Eight M8 bolts hold a robot's aluminium lower arm to its elbow reducer. We need something under their heads that keeps them from sinking into the cast arm.

Datum is the elbow axis. The bolts stand on a 98 mm circle, evenly spaced, the first at 22.5 degrees, and each is tightened to about 25 kN. The joint passes 1030 N m at peak, by friction. The arm offers a machined seat 124 mm across at the bottom of a pocket. A cable pipe with a 47 mm collar stands in the middle and is fitted afterwards from the same side. The cast alloy should see no more than 100 MPa. Height above the seat is free up to 20 mm, heads included. Quantity: 200 a year.

Under a bare 13 mm head over a 9 mm hole, 25 kN presses on 69 mm², which is 360 MPa and far too much for the casting. One ring under all eight heads solves it and can't be fitted wrongly.

I cut it from 6.35 mm C45 plate by laser and blacken it; both faces stay as rolled. Through that thickness the load spreads to a circle of about 25 mm, and the pressure on the arm falls to roughly 55 MPa. The plate itself bears the 360 MPa under the heads.

The outside is 121 mm, which drops into the 124 mm seat with 1.5 mm all round. The bore is 72 mm. That puts the bolt circle close to the middle of the ring's width and passes the pipe's 47 mm collar with room to spare. Plate and heads together stand 14.4 mm high.

CAD program (CadQuery, mm):

```python
"""J3 clamp plate."""

import math
import cadquery as cq


def polar(r, degrees, centre=(0, 0)):
    return centre[0] + r * math.cos(math.radians(degrees)), centre[1] + r * math.sin(math.radians(degrees))


def circle(d, count, first=0, centre=(0, 0)):
    return [polar(d / 2, first + 360 * k / count, centre) for k in range(count)]


CLEAR = {3: 3.4, 4: 4.5, 5: 5.5, 6: 6.6, 8: 9, 10: 11, 12: 13.5, 14: 15.5, 16: 18}
PLATE = 6.35
J3_ARM_BOLTS = circle(98, 8, 22.5)
outer = 121
inner = 72
bolts = J3_ARM_BOLTS
size = 8

plate = (
    cq.Workplane("XY")
    .circle(outer / 2)
    .circle(inner / 2)
    .pushPoints(bolts)
    .circle(CLEAR[size] / 2)
    .extrude(PLATE)
)

result = plate
```
